Job: the fixed root on the fuselage that the removable right wing slides against. Measure outboard from the centreline, back from the nose (stations), and up from the wing's chord plane.

Fuselage side: about 88 out at station 462, 84 at 572, 76 at 645. The wing stops on a plane 108 out. Its section there runs from station 381 to 645, 24 above the chord and 14 below. A roof hatch's edge lies 25 above the chord.

At that plane:
- fixed carbon sleeve, 24 diameter, at station 462, height 4; it locates the wing
- wing's 8 mm pin, 16 long, at 572, height 2; up to 250 N vertically; it must set only the wing's angle
- wing's tongue, 14 wide, 10 high, 16 long, at 422, height 4, with an M4 thread 99.5 out, screwed from above
- connector socket, flange 53 x 12.5, holes 47 apart, at 520, height 3.5; it must float. The wing plug's flange back is 109.3 out, and mated flange backs are 8.3 apart.

100 a year.

Four interfaces sit in a shape that flows from an aerofoil into a curved fuselage. Sintered PA12 gives that in one piece, painted. The walls are 1.4 mm and the joint face 2 mm, with solid bosses only where something mates.

The sleeve's hole is round, 24.3 mm. The pin gets a slot 8.3 high and 10.4 long, so it fixes the wing's angle while the sleeve alone fixes its station. About 14 mm of the pin bears in the slot, whose top and bottom are flat, so it touches on a line. By Hertz's formula, with nylon's modulus at 1700 MPa, 250 N presses a strip about 0.4 mm wide, with 53 MPa in its middle. Nylon that yields at 45 MPa starts to give under such a line at about 75 MPa, so it holds, with a factor of 2 on the load. A small cone leads the pin in.

The tongue's pocket has 0.6 mm of play. The lock screw's head sits 13 above the chord, with nearly 4 mm of nylon under it. The connector lies in a recess 7 mm deep, which follows from the mating distance, and 1.4 to 1.6 mm larger than its flange, so it can find its plug.

Toward the fuselage the fairing swells at the nose, tail and underside. The top stays level, because the hatch's edge is only 1 mm higher.

CAD program (FreeCAD, mm):

```python
"""Right wing fairing. The wing's root on the fuselage, about the wing's chord plane.

x runs outboard from the centreline, y forward from the nose and z up, so y = -station.
"""

import math
import FreeCAD as App
import Part
from FreeCAD import Vector

UPPER, LOWER = 1, -1
GAP = 0.15  # glue line behind a skin; play a side in a sintered or laser-cut hole
FIT = 0.1  # play in a drilled hole; glue line under a fairing
PRINT_WALL = 1.4
AXIS_Z = 210
HULL = ((0, 0, 0, 0, 2.2), (10, 28, 20, 20, 2.2), (40, 50, 35.5, 39, 2.2), (80, 67.5, 47.5, 56, 2.3), (120, 78, 57, 69, 2.4), (170, 86, 66, 82, 2.5),
        (240, 92, 75, 95, 2.6), (340, 96, 80, 105, 2.6), (440, 97, 80, 108, 2.6), (550, 95, 77, 105, 2.6), (630, 89, 72, 98, 2.5), (700, 79, 65, 87, 2.4),
        (790, 63, 55, 70, 2.3), (900, 50, 45, 53, 2.2), (1000, 42, 39.5, 42.5, 2.1), (1100, 37.5, 37, 37.5, 2), (1308, 35, 35, 35, 2))
DRAFT = 1.5  # of the shells, from their parting
CREST, EDGE, WEDGE, WEDGE_ANGLE = 0.3, 0.6, 41, 5.5  # aerofoil: crest at this share of the chord; half thickness, length and half angle of its straight tail
WING_Z = 266
# The wing is a straight tapered surface. Each pair holds at the root and at the tip.
WING_SPAN = (119, 1345)
WING_LEAD = (388, 466)  # station of the leading edge
WING_TRAIL = (645, 602)  # station of the trailing edge
WING_UP = (24, 11)  # height of the crest above the chord
WING_DOWN = (14, 7)  # depth below it
WING_JOINT = 108
CUFF_NOSE = 6
JOINER_AT = 462
JOINER_Z = 4
SLEEVE_D = 24
LOCK_AT, LOCK_X, LOCK = 422, 99.5, (16, 14, 10)  # tongue of the wing lock
LOCK_PLAY = 0.6  # of a tongue in its slot
PIN_AT = 572
PIN_Z = 2
PIN_D = 8
PIN_SLOT = (10.4, 8.3)
DSUB_AT, DSUB_Z, DSUB_DEEP = 520, 3.5, 7
DSUB_HOLES = 47
DSUB_FLANGE = (53, 12.5)
DSUB_CUT = (43, 12)
SLOPE = math.tan(math.radians(WEDGE_ANGLE))
LEAN = math.tan(math.radians(DRAFT))


def block(x0, x1, y0, y1, z0, z1):
    return Part.makeBox(x1 - x0, y1 - y0, z1 - z0, Vector(x0, y0, z0))


def rod(d, a, b):
    """A cylinder from a to b."""
    way = Vector(*b) - Vector(*a)
    return Part.makeCylinder(d / 2, way.Length, Vector(*a), way)


def steps(a, b, count):
    return [a + (b - a) * k / count for k in range(count + 1)]


def fair(rows, k):
    """Column k of the rows as a fair curve of the station. It runs on the station's root, which rounds the nose."""
    t, v = [math.sqrt(r[0]) for r in rows], [r[k] for r in rows]
    h = [b - a for a, b in zip(t, t[1:])]
    rate = [(b - a) / w for a, b, w in zip(v, v[1:], h)]
    slope = [rate[0], *(3 * (g + w) / ((2 * w + g) / p + (w + 2 * g) / q) if p * q > 0 else 0 for p, q, g, w in zip(rate, rate[1:], h, h[1:])), rate[-1]]

    def curve(s):
        u = math.sqrt(s)
        i = sum(a <= u for a in t) - 1
        f = (u - t[i]) / h[i]
        return (1 + 2 * f) * (1 - f) ** 2 * v[i] + f * (1 - f) ** 2 * h[i] * slope[i] + f * f * (3 - 2 * f) * v[i + 1] + f * f * (f - 1) * h[i] * slope[i + 1]
    return curve


half_width, height, fullness = (fair(HULL, k) for k in (1, 3, 4))


def girth(s, play):
    """Half width, height and fullness at a station, of the surface that lies play outside the body."""
    turns = [math.radians(a) for a in range(-88, 89, 2)]
    half, high = (max(curve(s - play * math.sin(a)) + play * math.cos(a) for a in turns) for curve in (half_width, height))
    return half, high, fullness(s)


def arch(size, count=16):
    """Points (x, z) of the upper half of a section, from right to left."""
    half, high, n = size
    out = []
    for a in steps(0, math.pi, count):
        r = (abs(math.cos(a)) ** n + abs(math.sin(a)) ** n) ** (-1 / n)
        z = high * r * math.sin(a)
        out.append(((half - LEAN * z) * r * math.cos(a), z))
    return out


def curve_through(points):
    curve = Part.BSplineCurve()
    curve.interpolate(Points=points, Parameters=[float(k) for k in range(len(points))])
    return curve.toShape()


def line(a, b):
    return Part.LineSegment(a, b).toShape()


def loft(wires):
    return Part.makeLoft(wires, True, False, False, 8)


def stations(s0, s1, play):
    """Where a body's sections lie: closer toward a cut end, which keeps it fair."""
    fine = [t * t for t in steps(math.sqrt(s0), math.sqrt(s1), 300)]
    run = [0]
    for a, b in zip(fine, fine[1:]):
        run.append(run[-1] + math.hypot(b - a, 2 * (half_width(b + play) - half_width(a + play))))
    out = []
    for a in steps(0, math.pi, max(round(run[-1] / 16), 5)):
        length = run[-1] * (1 - math.cos(a)) / 2
        i = min(sum(r <= length for r in run), 300) - 1
        out.append(fine[i] + (fine[i + 1] - fine[i]) * (length - run[i]) / (run[i + 1] - run[i]))
    return out


def hull(play, s0, s1):
    """The upper half of the body between two stations."""
    wires = []
    for s in stations(s0, s1, play):
        points = [Vector(x, -s, AXIS_Z - WING_Z + z) for x, z in arch(girth(s, play))]
        wires.append(Part.Wire([curve_through(points), line(points[-1], points[0])]))
    return loft(wires)


def wedge(ahead):
    """Half thickness of an aerofoil's straight tail."""
    return EDGE + SLOPE * ahead


def naca(u):
    return 0.2969 * math.sqrt(u) - 0.126 * u - 0.3516 * u ** 2 + 0.2843 * u ** 3 - 0.1015 * u ** 4


def nose(t, top, inset):
    """Height on a four-digit NACA nose; t is the root of the share of the way to the crest. An inset nose is sharper, which keeps a wall even."""
    return top * naca(CREST * t * t) / naca(CREST) - 1.3 * inset * t * (1 - t) ** 2


def surface(x, side, lead, trail, top, inset, back):
    """Three edges from the leading edge aft, and their last point. They end back before the trailing edge."""
    def at(s, z):
        return Vector(x, -s, side * z)

    crest, tail = lead + CREST * (trail - lead), trail - WEDGE
    lead, top, low = lead + inset, top - inset, wedge(WEDGE) - inset
    third, end = (tail - crest) / 3, at(trail - back, wedge(back) - inset)
    middle = Part.BezierCurve()
    middle.setPoles([at(crest, top), at(crest + third, top), at(tail - third, low + SLOPE * third), at(tail, low)])
    return [curve_through([at(lead + (crest - lead) * t * t, nose(t, top, inset)) for t in steps(0, 1, 8)]),
            middle.toShape(),
            line(at(tail, low), end)], end


def foil(x, lead, trail, up, down, inset):
    """A whole aerofoil as a closed wire."""
    back = max(0, (inset + 0.5 - EDGE) / SLOPE)
    upper, upper_end = surface(x, UPPER, lead, trail, up, inset, back)
    lower, lower_end = surface(x, LOWER, lead, trail, down, inset, back)
    return Part.Wire([*upper, line(upper_end, lower_end), *lower[::-1]])


def flare(xs, reach, inset=0, nose_out=0):
    """A root fairing's body: the section at the joint, xs[0], which swells toward the fuselage. The wing's top stays under the hatch's sill."""
    share = (xs[0] - WING_SPAN[0]) / (WING_SPAN[1] - WING_SPAN[0])
    lead, trail, up, down = (a + (b - a) * share for a, b in (WING_LEAD, WING_TRAIL, WING_UP, WING_DOWN))
    run = (xs[0] - 2 * bool(inset), *xs[1:-1], xs[-1] - bool(inset))
    wires = []
    for x in run:
        swell = ((xs[0] - x) / reach) ** 2
        wires.append(foil(x, lead - nose_out - 4 * swell, trail + 12 * swell, up, down + 1.2 * swell, inset))
    return loft(wires)


def pocket(size, y, z, deep, radius=0):
    """A rectangle, sunk into the joint's face."""
    box = block(WING_JOINT - deep, WING_JOINT, y - size[0] / 2, y + size[0] / 2, z - size[1] / 2, z + size[1] / 2)
    if radius:
        box = box.makeFillet(radius, [e for e in box.Edges if e.BoundBox.XLength > deep / 2])
    return box


def slot(size, y, z, deep):
    """A slot with round ends, sunk into the joint's face."""
    r, c = size[1] / 2, (size[0] - size[1]) / 2

    def at(dy, dz):
        return Vector(WING_JOINT, y + dy, z + dz)

    wire = Part.Wire([line(at(-c, -r), at(c, -r)),
                      Part.Arc(at(c, -r), at(c + r, 0), at(c, r)).toShape(),
                      line(at(c, r), at(-c, r)),
                      Part.Arc(at(-c, r), at(-c - r, 0), at(-c, -r)).toShape()])
    return Part.Face(wire).extrude(Vector(-deep, 0, 0))


LOCK_SEAT = 13

xs, face = steps(WING_JOINT, 58, 5), WING_JOINT
bosses = [rod(SLEEVE_D + 4, (50, -JOINER_AT, JOINER_Z), (face, -JOINER_AT, JOINER_Z)), rod(PIN_SLOT[0] + 5, (50, -PIN_AT, PIN_Z), (face, -PIN_AT, PIN_Z)),
          block(90.5, face, -LOCK_AT - 9.5, -LOCK_AT + 9.5, -3.5, 40), block(90.5, face, -DSUB_AT - 28.5, -DSUB_AT + 28.5, DSUB_Z - 8.2, DSUB_Z + 8.2)]

cavity = flare(xs, 20, PRINT_WALL, CUFF_NOSE)
for boss in bosses:
    cavity = cavity.cut(boss)
part = flare(xs, 20, 0, CUFF_NOSE).cut(cavity)
part = part.cut(hull(FIT, 340, 760))

cuts = [rod(SLEEVE_D + 2 * GAP, (face - 40, -JOINER_AT, JOINER_Z), (face, -JOINER_AT, JOINER_Z)),
        slot(PIN_SLOT, -PIN_AT, PIN_Z, 40),
        pocket((LOCK[1] + LOCK_PLAY, LOCK[2] + LOCK_PLAY), -LOCK_AT, JOINER_Z + GAP - LOCK_PLAY / 2, 40),
        pocket(DSUB_CUT, -DSUB_AT, DSUB_Z, 40, 2)]
for y in (-DSUB_AT - DSUB_HOLES / 2, -DSUB_AT + DSUB_HOLES / 2):
    cuts.append(rod(2 * 0.88, (face - 40, y, DSUB_Z), (face, y, DSUB_Z)))
cuts.append(pocket((DSUB_FLANGE[0] + 1.6, DSUB_FLANGE[1] + 1.4), -DSUB_AT, DSUB_Z, DSUB_DEEP, 1))  # the socket floats
cuts.append(Part.makeCone(PIN_D / 2 + 1, PIN_D / 2, 1, Vector(face, -PIN_AT, PIN_Z), Vector(-1, 0, 0)))  # lead-in
cuts.append(Part.makeCylinder(2.25, 6, Vector(LOCK_X, -LOCK_AT, LOCK_SEAT - 6)))
cuts.append(Part.makeCylinder(4.2, 20, Vector(LOCK_X, -LOCK_AT, LOCK_SEAT)))
for tool in cuts:
    part = part.cut(tool)

result = part.removeSplitter()
Part.show(result)
```
